The barrel of a toy water cannon is made of two ABS half-shells, and its last screw sits 46 mm behind this spot. The ring binds the tips and finishes the muzzle.
- Seat: 12 mm diameter, straight for 8 mm ahead of a shoulder of 15.2 mm diameter.
- Slipped on from the front after the shells are closed; it must stay on for good.
- Should look like a separate metal part and run flush into the barrel.
- No sharp edge for children's hands; wet in use.
- 50,000 a year.

To stay on for good, the ring is cemented, and ABS on ABS welds with solvent. Its bore is 12.2 to 12.3 mm, which leaves a film's width round the 12 mm seat and lets it slide over both tips without forcing them.

At the shoulder it measures 15.2 mm, flush with the barrel, and it narrows to 14.6 mm at the front. That taper also frees it from the mould. The front edge is rounded by 0.5 mm. The ring is 5 mm long, and its wall is 1.2 to 1.4 mm: a closed hoop that keeps the two tips from spreading.

It is injection moulded in silver-coloured ABS, so the metal look needs no paint that could wear off. A plain core pin forms the bore.

The model, in FreeCAD:

```python
"""Muzzle ring."""

import FreeCAD as App
import Part
from FreeCAD import Vector

RING_FROM = 120
RING_TO = 125
RING_SEAT = 6

height = RING_TO - RING_FROM

body = Part.makeCone(7.6, 7.3, height)
rim = [e for e in body.Edges if e.CenterOfMass.z > height - 0.01]
body = body.makeFillet(0.5, rim)

bore = Part.makeCone(RING_SEAT + 0.16, RING_SEAT + 0.11, height)
ring = body.cut(bore)

result = ring
Part.show(result)
```
